Low on a driverless carrier, a bumper band takes knocks from feet and trolleys. This is the upright part of one front corner. Sizes in mm from the floor under the vehicle's centre: x to the side, y forward, z up.

- The band's outer faces lie at x 480 and y 710. Its lower edge is at z 85.
- The neighbouring straight sections end at x 223 and y 344. Leave a 2 mm gap to each.
- A flat top plate, with its underside at z 144, is welded on and carries the corner's fixing screws.
- Around the corner, from x 378 on the front to y 608 on the side, a bevelled bar takes the wall's upper part, so that a scanner above can see out. The bar's underside is at z 132, and it is welded on too.
- The vehicle turns on the spot in narrow aisles, so the corner must be well rounded.
- The same piece also serves the diagonally opposite corner: 300 a year.

One strip round the corner has no seam where knocks land. It is 3 mm S235, laser cut flat and then rolled to a 70 mm outer radius. A press-brake fold that large would show as facets, and a press tool would not pay for 300 pieces.

The strip starts at x 225 and ends at y 346, which leaves the 2 mm gaps. It stands from z 85 to 144, so the top plate lies on its edge and the weld runs along the outside, where it can be ground flush.

Between x 378 and y 608 the upper edge steps down 12 mm to z 132, and the bevelled bar sits there. The step is cut in the flat blank, before rolling. Notching the curved wall afterwards would need a fixture.

The lower and end edges are broken by 0.3 mm, since hands reach them. The edges to be welded stay square.

The part in CadQuery (millimetres):

```python
"""Right bumper wall, on the right as seen from the front. Here the front is at -y, so the brief's y values are negative; x and z are the brief's."""

import cadquery as cq

edge_break = 0.3  # on the sheets' cut edges that a hand meets
body_x, body_y, corner_r = 490, 710, 70  # half width, half length
seam_x, seam_y, seam = 224, 345, 2
band_x, band_t, band_z0, band_z1 = 480, 3, 85, 147
scoop_t = 15
scoop_run = 32
ledge_z = band_z1 - band_t
scanner_x = body_x - 10 - corner_r
scanner_y = body_y - corner_r


def right_bumper_wall_blank():
    x_end, y_end = seam_x + seam / 2, -seam_y - seam / 2
    wall = (
        cq.Workplane("XY", origin=(0, 0, band_z0))
        .moveTo(x_end, -body_y)
        .lineTo(band_x - corner_r, -body_y)
        .tangentArcPoint((band_x, corner_r - body_y), relative=False)
        .lineTo(band_x, y_end)
        .lineTo(band_x - band_t, y_end)
        .lineTo(band_x - band_t, corner_r - body_y)
        .tangentArcPoint((band_x - corner_r, band_t - body_y), relative=False)
        .lineTo(x_end, band_t - body_y)
        .close()
        .extrude(ledge_z - band_z0)
    )
    x0, y1 = scanner_x - scoop_run, scoop_run - scanner_y
    scoop = cq.Workplane("XY", origin=(x0, -body_y, band_z1 - scoop_t)).box(
        band_x - x0, y1 + body_y, scoop_t, centered=False
    )
    return wall.cut(scoop)


blank = right_bumper_wall_blank()
t = band_t

result = (
    blank.faces("<Z or <X or >Y")
    .edges()
    .filter(lambda edge: abs(edge.Length() - t) > 0.01)
    .chamfer(edge_break)
)
```
